- Shades the eyes and carries the lenses of a head magnifier. 100,000 a year.
- Datum: middle of the lower front edge; x across, y rearward, z up.
- Tilts on 6 mm rivet shoulders at y 125.5, z 18. Straps bear on its inner faces at x ±81; 12 mm steel washers press with 60 N at x ±82.5.
- Head and band reach 67 mm ahead of that axis and must be passed.
- Lens field 88 x 30 mm, centred at z 15.5. Its lugs, 109 mm over all, seat 2 mm behind the front face.
- Four 3 mm screws at ±48.5, ±10.5 from the field's centre. At the wearer's upper right, a 7 mm washer must sit 6 mm ahead of the face.
- A second lens, swinging up inside, stops against the hood near x ±55, y 45, z 42.5.
- A thumb pushes the lens rearward with 50 N.

The hood has to be a light shell with accurate seats at the front and temples. At this volume I mould it in ABS, mostly 2 mm thick, with the front and sides leaning 2 degrees for draft.

The roof is crowned, so the second lens can swing up beneath it and stop on its underside. Behind that it rises into a lip that passes outside the forehead.

The window is 88.4 mm wide and open below, because the lens ends only 0.5 mm above the lower edge and leaves no room for a sill. A 7 mm post, 6 mm high, carries the forward washer.

The ears are 3 mm thick, with a 12.8 mm recess 1.5 mm deep for the steel washer. Its 60 N spreads over about 82 mm², or 0.7 MPa, low enough for ABS. Near one end, the thumb's 50 N falls on two screws, about 25 N each.

CAD program (CadQuery, mm):

```python
"""Hood."""

import cadquery as cq
from math import cos, radians, sin, sqrt, tan

WALL, DRAFT, FLARE = 2, 2, 10
NOSE_X, NOSE_R, NOSE_INNER_R = 64, 16, 13
PANEL_X, STEP_Y, STEP_LEAN = 66, 29, 3
EAVE_X, EAVE_Y, EAVE_Z, EAVE_R, EAVE_T, EAVE_FALL = 66.5, -3.5, 37, 15, 1.2, 2
CROWN = [(EAVE_Y, 0.5), (44, 17.5), (92, 28), (140, 31)]  # y, rise of the roof over its side edges
ROOF_T, EDGE_R = 2.2, 0.6  # thickness measured upright
LIP_Y, LIP_R, LIP_LEAN = 137.5, 91.5, 22  # a cone, with this radius at the height of its ends
LIP_END_Y, LIP_SLOPE, LIP_BLEND = 108, 35.5, 3
LIP_END_Z = EAVE_Z - LIP_END_Y * tan(radians(EAVE_FALL))
SKIRT = [(3.5, 0), (27, 5), (108, 5)]  # y, z of the lower edge
EAR_X, EAR_T, EAR_R, EAR_DRAFT, EAR_BLEND = 84, 3, 10.5, 0.5, 100
PIVOT_Y, PIVOT_Z, PIVOT_HOLE = 125.5, 18, 6.3
RECESS_D, RECESS = 12.8, 1.5  # for the thrust washer and wave spring under the rivet's head
HOOD_L, HOOD_H = 140, 75  # room that the hood is cut from
FIELD_W, FIELD_H, FIELD_Z, PLAY = 88, 30, 15.5, 0.2
SCREW_X = 48.5
SCREW_Y = 10.5
CLEAR_D = 3.4
POST_D, POST_H, POST_DRAFT = 7, 6, 4
# middle of the window; z forward, y up
FACE = cq.Location((0, 0, 0), (1, 0, 0), -DRAFT) * cq.Location((0, 0, FIELD_Z), (1, 0, 0), 90)
EAVE = cq.Plane(cq.Location((0, 0, EAVE_Z), (1, 0, 0), -EAVE_FALL))  # underside of the eave
CORNERS = [(x, y) for x in (-SCREW_X, SCREW_X) for y in (-SCREW_Y, SCREW_Y)]
LOUPE_AT = (-SCREW_X, SCREW_Y)


def flared(half, front, radius=0):
    """The hood's plan from y = front backward, with round front corners."""
    a, b = [(half + y * tan(radians(FLARE)), y) for y in (front, HOOD_L + 10)]
    plan = cq.Sketch().polygon([a, b, (-b[0], b[1]), (-a[0], a[1]), a])
    if radius:
        plan = plan.vertices("<Y").fillet(radius).reset()
    return cq.Workplane("XY").placeSketch(plan)


def roof(drop, inset):
    """All that lies under the crowned roof or within the lip's cone."""
    reach, lean = EAR_X + 11, tan(radians(LIP_LEAN))
    sections = []
    for y, rise in CROWN:
        half = EAVE_X + y * tan(radians(FLARE))
        radius = (half**2 + rise**2) / (2 * rise)
        top = EAVE_Z + EAVE_T - y * tan(radians(EAVE_FALL)) + rise - drop
        edge = top - radius + sqrt(radius**2 - reach**2)
        sections.append(
            cq.Workplane("XZ", origin=(0, y, 0))
            .moveTo(-reach, edge)
            .threePointArc((0, top), (reach, edge))
            .lineTo(reach, -5)
            .lineTo(-reach, -5)
            .close()
            .val()
        )
    cone = cq.Solid.makeCone(LIP_R - inset + 10 * lean, LIP_R - inset - 40 * lean, 50)
    lip = (
        cq.Workplane(obj=cone)
        .rotate((0, 0, 0), (0, 0, 1), 90)
        .translate((0, LIP_Y, LIP_END_Z - 10))
    )
    body = cq.Workplane(obj=cq.Solid.makeLoft(sections)).union(lip)
    return body.edges("%BSPLINE").sort(lambda e: e.Length())[-1].fillet(LIP_BLEND + inset)


def side_view():
    """The hood's outline from the side: lower edge, ear and the sloping top of the lip."""
    ear = [
        (PIVOT_Y + EAR_R * cos(radians(a)), PIVOT_Z + EAR_R * sin(radians(a)))
        for a in (-75, 0, 75)
    ]
    peak = (LIP_END_Y - (HOOD_H - LIP_END_Z) / tan(radians(LIP_SLOPE)), HOOD_H)
    view = (
        cq.Workplane("YZ", origin=(-EAR_X, 0, 0))
        .polyline([(2 * EAVE_Y, 0), *SKIRT, ear[0]])
        .threePointArc(ear[1], ear[2])
        .lineTo(LIP_END_Y, LIP_END_Z)
        .lineTo(*peak)
        .lineTo(2 * EAVE_Y, HOOD_H)
        .close()
        .extrude(2 * EAR_X)
    )
    for (y, z), radius in zip(SKIRT, (10, 60, 120)):
        view = view.edges(cq.selectors.NearestToPointSelector((0, y, z))).fillet(radius)
    return view


def hood_outside():
    behind_step = (
        cq.Workplane("YZ", origin=(-EAR_X, 0, 0))
        .polyline(
            [
                (STEP_Y, 0),
                (HOOD_L, 0),
                (HOOD_L, HOOD_H),
                (STEP_Y - HOOD_H * tan(radians(STEP_LEAN)), HOOD_H),
            ]
        )
        .close()
        .extrude(2 * EAR_X)
    )
    panel = (
        flared(PANEL_X, 0)
        .extrude(HOOD_H, taper=DRAFT)
        .intersect(behind_step)
        .faces("<X or >X")
        .edges("<Y")
        .fillet(EAR_BLEND)
    )
    above_eave = cq.Workplane(EAVE).rect(4 * HOOD_L, 4 * HOOD_L).extrude(HOOD_H)
    body = (
        flared(EAVE_X, EAVE_Y, EAVE_R)
        .extrude(HOOD_H)
        .intersect(above_eave)
        .union(flared(NOSE_X, 0, NOSE_R).extrude(HOOD_H, taper=DRAFT))
        .union(panel)
        .intersect(side_view())
        .intersect(roof(0, 0))
    )
    # crest of the lip, then rim of the roof
    body = body.edges().sort(lambda e: e.positionAt(0.5).z)[-1].fillet(EDGE_R)
    return (
        body.edges("%BSPLINE")
        .filter(lambda e: EAVE_R < e.Length() < 2 * EAVE_X)
        .fillet(EDGE_R)
    )


def hood_inside():
    low = EAR_X - EAR_T + PIVOT_Z * tan(radians(EAR_DRAFT))
    between_ears = (
        cq.Workplane("XY").rect(2 * low, 2 * HOOD_L - 2).extrude(HOOD_H, taper=EAR_DRAFT)
    )
    return (
        flared(NOSE_X - WALL, WALL, NOSE_INNER_R)
        .extrude(HOOD_H, taper=DRAFT)
        .union(flared(PANEL_X - WALL, STEP_Y + WALL / 2).extrude(HOOD_H, taper=DRAFT))
        .intersect(between_ears)
        .intersect(roof(ROOF_T, WALL / cos(radians(LIP_LEAN))))
    )


def make_hood():
    hood = hood_outside().cut(hood_inside())

    # loupe post
    post_l = POST_H + WALL / 2
    post = (
        cq.Workplane(cq.Plane(FACE * cq.Location((*LOUPE_AT, -WALL / 2))))
        .circle(POST_D / 2 + post_l * tan(radians(POST_DRAFT)))
        .extrude(post_l, taper=POST_DRAFT)
    )
    hood = hood.union(post)

    # window, open below
    window = cq.Workplane(cq.Plane(FACE * cq.Location((0, -FIELD_H / 2, 0)))).box(
        FIELD_W + 2 * PLAY, 2 * (FIELD_H + PLAY), 3 * WALL
    )
    hood = hood.cut(window)

    for corner in CORNERS:  # screw holes, cored level
        length = WALL + POST_H * (corner == LOUPE_AT)
        middle = (FACE * cq.Location((*corner, length / 2 - WALL))).toTuple()[0]
        hood = hood.cut(
            cq.Workplane("XZ", origin=middle).cylinder(
                length + 1, (CLEAR_D + 0.2 * (corner == LOUPE_AT)) / 2
            )
        )

    pivot = (
        cq.Workplane("YZ", origin=(EAR_X - EAR_T - 1, PIVOT_Y, PIVOT_Z))
        .circle(PIVOT_HOLE / 2)
        .extrude(EAR_T + 1)
        .union(
            cq.Workplane("YZ", origin=(EAR_X - RECESS, PIVOT_Y, PIVOT_Z))
            .circle(RECESS_D / 2)
            .extrude(RECESS)
        )
    )
    return hood.cut(pivot).cut(pivot.mirror("YZ"))


result = make_hood()
```
